A motor on a robot's tower moves the head in and out through a pinion. Design the toothed bar that the head carries.

- Datum: pinion axis with the head at zero, x outward, y toward the head's rail; heights down from the underside of the head's floor.
- Pinion: stainless steel 303, module 1, 18 teeth, 20°, teeth 1.49 mm thick at the pitch circle, from 7 to 15 mm below the floor. Motor torque 0.18 N m.
- Head travel: 27 mm inward, 93 mm outward.
- Play at the teeth: at most 0.2 mm.
- Floor: 6 mm thick, 3.4 mm holes at (-88,13.7) and (-3,13.7), screws from above.
- The rail's carriage passes at y = 18.
- The tower's cap lies 16 mm below the floor.
- Runs for years with little grease, at 10 to 40 °C; ethanol vapour is about.
- 60 a year.

The pinion rolls from x = -93 to +27 along the bar. I cut 42 tooth gaps, from -97.4 to +31.4, which is 4.4 mm more than the travel at each end, so the teeth are still fully in mesh at the stops. The bar is 136 mm long and milled from tin bronze CuSn8, which ethanol doesn't harm. Stainless steel 303 wouldn't rust either, but the pinion is of 303 too, and with little grease the two would gall, so that pair couldn't be trusted for years. Bronze runs well on the steel pinion.

Its pitch line lies 9 mm from the pinion's axis. Measured from the tooth tips, the 9 mm width ends 1 mm short of the carriage. The 14 mm height leaves 2 mm above the tower's cap and gives 7 mm of tooth contact.

The motor pushes with 0.18 N m / 9 mm = 20 N. Taken at the tip of one tooth, 2.4 mm thick at its root, that is 6 x 20 x 2.25 / (7 x 2.4²) = 7 MPa.

The gaps are 1.65 mm wide at the pitch line. Against 1.49 mm teeth that makes 0.16 mm of play. The floor's 3.4 mm holes let the bar shift 0.2 mm either way, though, and that takes the play anywhere from 0.01 to 0.31 mm. So the bar must be set against the pinion, to at most 0.2 mm of play, before its screws are tightened.

Two M3 threads run through the bar, behind the teeth, with at least 1.8 mm of metal on either side.

The part in CadQuery (millimetres):

```python
"""Reach rack, of tin bronze CuSn8, as stainless steel would gall on the pinion.

x runs outward from the pinion's axis. y = 0 is the pitch line, 9 from that axis, and y points away from the rail.
z = 0 is the bar's underside, 14 below the floor, and z points up.
REACH_MOTOR, REACH_RACK_Y and REACH_RACK_SCREWS are measured from the tower's axis, with the head at zero.
"""

import math
import cadquery as cq

REACH_MOTOR = (38, 34)
REACH_GEAR = (1, 18)
BACKLASH = 0.08
REACH_RACK_Y, REACH_RACK_W, REACH_RACK_H = REACH_MOTOR[1] - REACH_GEAR[0] * REACH_GEAR[1] / 2, 9, 14  # its back runs 1 clear of the carriage
REACH_RACK_SCREWS = [(x, REACH_RACK_Y - 4.7) for x in (-50, 35)]


def rack(x0, x1, width, height, module, gaps):
    """A bar along x with its pitch line on y = 0, teeth toward +y and a gap at x = 0."""
    half = lambda y: module * (math.pi / 4 + BACKLASH / 2) + y * math.tan(math.radians(20))
    profile = [(x0, module - width), (x0, module)]
    for k in gaps:
        profile += [
            (k * math.pi * module + side * half(y * module), y * module)
            for side, y in ((-1, 1), (-1, -1.25), (1, -1.25), (1, 1))
        ]
    profile += [(x1, module), (x1, module - width)]
    return cq.Workplane("XY").polyline(profile).close().extrude(height)


REACH_GAPS = range(-31, 11)

result = (
    rack(-101, 35, REACH_RACK_W, REACH_RACK_H, REACH_GEAR[0], REACH_GAPS)
    .faces(">Z")
    .workplane(origin=(0, 0, 0))
    .pushPoints([(x - REACH_MOTOR[0], y - REACH_RACK_Y) for x, y in REACH_RACK_SCREWS])
    .hole(3)
)
```
